A 10B-2 duplex roller chain (15.875 mm pitch, rows 16.6 mm apart, 9.65 mm inside width, plates 14.7 mm high) drives a conveyor shaft at 42 rpm from a 14-tooth pinion. Design the sprocket on the shaft, which must turn at the pinion's speed. The torque is 128 Nm rated and 200 Nm at the peak, in both directions.

The shaft is 34.96 mm in diameter. Its 10 x 8 mm key is 50 mm long with round ends, sits 5 mm deep, and is centred 15 mm inboard of the chain's middle. A sheet cover lies 46 mm above the shaft's axis. Outboard of the chain's middle 23 mm are free, inboard 50 mm. The sprocket must not creep along the shaft. 200 a year.

Equal speed means 14 teeth, on a pitch radius of 35.7 mm. The chain's outer edge then runs at 43 mm, 3 mm under the cover.

At 200 Nm the chain pulls 5.6 kN on few teeth, so they are C45, induction hardened. The blank is turned, the teeth are milled and the keyway is broached; the bore is ground after hardening. Each row of teeth is 9 mm wide, to enter the 9.65 mm links.

The hub is 52 mm in diameter. The chain's plates dip to about 27.4 mm from the axis, so a larger hub would soon touch them. It reaches inboard to an overall length of 56 mm and covers the key. The key's 40 mm straight part bears 3 mm high in the hub: 11.4 kN on 120 mm² is 95 MPa.

An M6 set screw over the key stops creep.

The part in build123d (millimetres):

```python
"""Shaft wheel. z = 0 is the outboard face of the teeth, 12.8 mm from the chain's middle; z points inboard."""

import math
from build123d import *

UP = (0, 0, 1)
REAR = (1, 0, 0)
SIDES = (-1, 1)  # left and right, or front and rear
HANGING = (Align.CENTER, Align.CENTER, Align.MAX)
CHAIN = dict(pitch=15.875, roller=10.16, inside=9.65, plate=14.7, plate_t=1.7)  # ISO 606 10B-2
CHAIN_ROWS = 16.6
PRIMARY_TEETH = 14
SHAFT_D = 35
SLIP = 0.02
KEY = (10, 8, 5)
SPROCKET_ROW_T = 9
SPROCKET_MIDDLE = 37
PRIMARY_L, PRIMARY_HUB = 56, 52


def at(x, y, z, way=UP, across=None):
    """A place whose z points along way."""
    return Location(Plane((x, y, z), x_dir=across, z_dir=way))


def pair(pitch, centre=(0, 0)):
    return [(centre[0], centre[1] + j * pitch / 2) for j in SIDES]


def polar(radius, angle):
    return radius * math.cos(math.radians(angle)), radius * math.sin(math.radians(angle))


def holes(d, depth, places):
    with Locations(*places):
        Cylinder(d / 2, depth, align=HANGING, mode=Mode.SUBTRACT)


def block(x0, x1, y0, y1, z0, z1, mode=Mode.ADD):
    with Locations(((x0 + x1) / 2, (y0 + y1) / 2, (z0 + z1) / 2)):
        Box(abs(x1 - x0), abs(y1 - y0), abs(z1 - z0), mode=mode)


def turned(profile):
    """Revolves (radius, z) points about z."""
    with BuildSketch(Plane.XZ) as section:
        Polygon(*profile, align=None)
    revolve(section.sketch, Axis.Z)


def pitch_radius(chain, teeth):
    return chain["pitch"] / 2 / math.sin(math.pi / teeth)


def tip_radius(chain, teeth):
    return round(pitch_radius(chain, teeth) + 0.2 * chain["pitch"])


def tooth_outline(chain, teeth):
    """Sprocket outline with a roller seat on +x, between the least and the greatest gap of ISO 606; it runs on past the tips."""
    d, top, pin = chain["roller"], tip_radius(chain, teeth) + 0.3, Vector(pitch_radius(chain, teeth), 0)
    seat, flank = 0.505 * d + 0.035 * d ** (1 / 3), d * (0.06 * (teeth + 2) + 0.004 * (teeth**2 + 180))
    way = Vector(polar(1, 180 - (135 - 90 / teeth) / 2))
    foot, centre = pin + way * seat, pin + way * (seat + flank)
    tip = centre.normalized().rotate(Axis.Z, -math.degrees(math.acos((top**2 + centre.length**2 - flank**2) / (2 * top * centre.length)))) * top
    with BuildSketch() as outline:
        with BuildLine():
            for k in range(teeth):
                turn = lambda p, side=1, step=0: Vector(p.X, side * p.Y).rotate(Axis.Z, 360 * (k + step) / teeth)
                RadiusArc(turn(tip, -1), turn(foot, -1), -flank)
                RadiusArc(turn(foot, -1), turn(foot), seat)
                RadiusArc(turn(foot), turn(tip), -flank)
                RadiusArc(turn(tip), turn(tip, -1, 1), -top)
        make_face()
    return outline.sketch


def tooth_side(chain, teeth, z, inward):
    """The side relief of a row of teeth, from its face at z to the tips."""
    tip = tip_radius(chain, teeth)
    return [(tip - round(0.4 * chain["pitch"]), z), (tip, z + inward * round(0.11 * chain["pitch"], 1))]


def key_top(bore, key):
    return bore / 2 - key[2] + key[1]


def keyed_bore(bore, key, length, hub, screw, screw_z):
    """Keyway on +x, with a set screw over the key."""
    block(0, key_top(bore, key) + 0.3, -key[0] / 2, key[0] / 2, 0, length, Mode.SUBTRACT)
    holes(screw, hub / 2, [at(hub / 2, 0, screw_z, REAR)])


def bore_profile(bore, length):
    """The inside of a hub, top to bottom, with a lead-in at each end."""
    r = (bore + SLIP) / 2
    return [(r + 0.5, length), (r, length - 0.5), (r, 0.5), (r + 0.5, 0)]


TEETH_W = CHAIN_ROWS + SPROCKET_ROW_T
PRIMARY_SCREW_Z = (TEETH_W + PRIMARY_L) / 2


def sprocket_rows(middle=SPROCKET_MIDDLE):
    return [(z - SPROCKET_ROW_T / 2, z + SPROCKET_ROW_T / 2) for _, z in pair(CHAIN_ROWS, (0, middle))]


def primary_profile():
    """From the hub's face to the tips, from the teeth's face to the tips, and the two sides of the groove between the rows."""
    (_, z1), (z2, z3) = sprocket_rows(TEETH_W / 2)
    hub, side = PRIMARY_HUB / 2, lambda z, inward: tooth_side(CHAIN, PRIMARY_TEETH, z, inward)
    return [(hub - 1, PRIMARY_L), (hub, PRIMARY_L - 1), (hub, z3), *side(z3, -1)], side(0, 1), side(z1, -1), side(z2, 1)


bore = SHAFT_D

(_, z1), (z2, _) = sprocket_rows(TEETH_W / 2)
hub, face, near, far = primary_profile()
with BuildPart() as sprocket:
    turned([*face, *near[::-1], (PRIMARY_HUB / 2, z1), (PRIMARY_HUB / 2, z2), *far, *hub[::-1], *bore_profile(bore, PRIMARY_L)])
    extrude(tooth_outline(CHAIN, PRIMARY_TEETH), PRIMARY_L, dir=UP, mode=Mode.INTERSECT)
    keyed_bore(bore, KEY, PRIMARY_L, PRIMARY_HUB, 6, PRIMARY_SCREW_Z)

result = sprocket.part
```
